- Holds the rear of a hot plate in a plastic housing and keeps the heat from it. Four per toaster, 400,000 a year.
- Datum: axis of the plate's screw, at the underside of the plate's tab.
- Plate side: tab 10 mm wide at up to 200 °C; a 2.9 mm thread-forming screw comes down through it and reaches 9.3 below the tab.
- Housing side: a post 15 in front of the axis and 13 below the tab, for a second 2.9 screw. A rib 1.3 thick, 7 in front, has a notch 8.0 wide whose floor is also 13 below.
- The housing's rear wall slopes up behind: it lies 17.7 below the tab at 2 in front of the axis, but only 7.4 below at 3.5 behind.
- Load: 65 N down at the tab, from a hand pressing on the plate.
- The housing's post should stay near the temperature of the air round it.

Heat has to travel between two separate screws, so the part is a long foot with a head at one end. The foot is 7.6 x 3 mm and the screws are 15 mm apart: 0.015 / (0.3 x 22.8e-6) is about 2,200 K/W, so 150 K drives only 0.07 W into the post.

PPS-GF40 holds a thread and its shape at 200 °C, and it injection moulds cleanly at this size.

The head rises 13 mm to the tab. Its rear half is cut off 6.5 mm below the tab to clear the sloping wall, which leaves a neck 7 mm wide and 3.3 thick at its foot, with rounded front corners. With 65 N acting 3.7 mm off its centre the neck sees about 25 MPa, half of the 50 or so that the material still bears at 200 °C. The mould's parting line steps up under this overhang.

The foot sees more. The load acts 7 mm behind the rib that it rests on, and 65 x 7 / (7.6 x 3² / 6) is about 40 MPa. That holds too, as the foot runs cooler than the tab, but it is the part's weakest place.

The 7.6 mm foot in the 8.0 notch stops the mount turning while the screws are driven. The pilot hole runs right through the head, so the screw's tip passes out below.

The model, in CadQuery:

```python
"""Plate mount. The origin is on the axis of the plate's screw, 7.5 above the underside of the tab; +Y points to the rear."""

from math import radians, tan
import cadquery as cq

PLATE_WALL = 2.5
LAND = -5
UNDER = LAND - PLATE_WALL
SCREW_CLEAR = 3.4
MOUNT_L, MOUNT_W, MOUNT_T, MOUNT_Z, MOUNT_STEP = 15, 7.6, 3, -20.5, -14
DRAFT = 1
RIB_DRAFT = 0.6
PILOT = 2.4


def block(x, y, w, l, z0, z1, r, draft=DRAFT):
    """A rounded block w x l at z0 that narrows toward z1 by its draft."""
    outline = cq.Sketch().rect(w, l).vertices().fillet(r)
    return cq.Workplane("XY", origin=(x, y, z0)).placeSketch(outline).extrude(z1 - z0, taper=draft)


def mount_step():
    """What is cut from under the mount's head, where the shell's rear wall rises."""
    z1 = MOUNT_Z - 1
    grow = (MOUNT_STEP - z1) * tan(radians(3))
    return (
        cq.Workplane("YZ")
        .polyline([(-2, MOUNT_STEP), (8, MOUNT_STEP), (8 + grow, z1), (-2 - grow, z1)])
        .close()
        .extrude(MOUNT_W, both=True)
    )


depth = UNDER - MOUNT_STEP
pilot = cq.Solid.makeCone(
    PILOT / 2 - depth * tan(radians(RIB_DRAFT)), PILOT / 2, depth, cq.Vector(0, 0, MOUNT_STEP)
)
screw = cq.Workplane("XY", origin=(0, -MOUNT_L, MOUNT_Z)).circle(SCREW_CLEAR / 2).extrude(MOUNT_T)

result = (
    block(0, -MOUNT_L / 2 - 2, MOUNT_W, MOUNT_L + 4, MOUNT_Z, MOUNT_Z + MOUNT_T, 2)
    .union(block(0, -1.1, MOUNT_W - 0.6, 8.8, MOUNT_Z, UNDER, 2.5))
    .cut(mount_step())
    .cut(cq.Workplane(obj=pilot))
    .cut(screw)
)
```
